Above each track frame of a crawler excavator, small rollers hold up the returning chain, and each roller needs a firm seat on the frame, 600 seats a year in all. From the roller's middle, its two axle holders stand 169.5 mm to either side; each has a foot 50 mm wide and 232 mm long, held by two M20 bolts 90 mm fore and aft that reach 25 mm below the seat. The frame is a folded channel of 20 mm plate, 392 mm wide, whose top is flat only to 116 mm from the middle before it rounds down, its height will be set to suit the seat, and the chain rests with about 5 kN, plus shocks, in mud. At full pull in reverse the returning chain is taut with 167 kN and bends by about 6 degrees over the outer rollers, which brings their load to about 22 kN.

The bolts come down at 169.5 mm, where the frame's top has already curved away by about 20 mm. They can't be threaded into the frame, so the seat has to bridge the rounded corners and hold the threads itself.

I use a plain plate of S355, 30 mm thick, welded to the frame's flat top. The bolts' 25 mm reach gives 1.25 diameters of thread and ends 5 mm short of the underside. The plate is 402 mm wide, which carries the feet to their outer edges at 194.5 mm with 6.5 mm over. Its 250 mm length leaves 9 mm beyond each foot. At 22 kN each foot presses with 11 kN, 53.5 mm beyond the flat, and bends the plate to only 16 MPa.

The outline is cut with 20 mm corner radii. The four holes are finished in a jig, because they alone place the roller.

The part in FreeCAD (millimetres):

```python
"""Carrier pad."""

import FreeCAD as App
import Part
from FreeCAD import Vector

ROLLER_W = 286
SEAL_GAP = 1.5
BLOCK_T = 50
BLOCK_BOLT_X = 90
BLOCK_Y = ROLLER_W / 2 + SEAL_GAP + BLOCK_T / 2
FRAME_HALF = 196
SOLE_T = 30
SIDES = (-1, 1)


def four(x, y, pitch_x, pitch_y):
    return [(x + i * pitch_x / 2, y + j * pitch_y / 2) for i in SIDES for j in SIDES]


def block_bolts(x):
    return four(x, 0, 2 * BLOCK_BOLT_X, 2 * BLOCK_Y)


plate = Part.makeBox(250, 2 * (FRAME_HALF + 5), SOLE_T, Vector(-125, -FRAME_HALF - 5, -SOLE_T / 2))
corners = [e for e in plate.Edges if abs(e.CenterOfMass.z) < 0.001]
plate = plate.makeFillet(20, corners)

holes = [Part.makeCylinder(20 / 2, SOLE_T + 2, Vector(x, y, -SOLE_T / 2 - 1)) for x, y in block_bolts(0)]

result = plate.cut(holes)
Part.show(result)
```
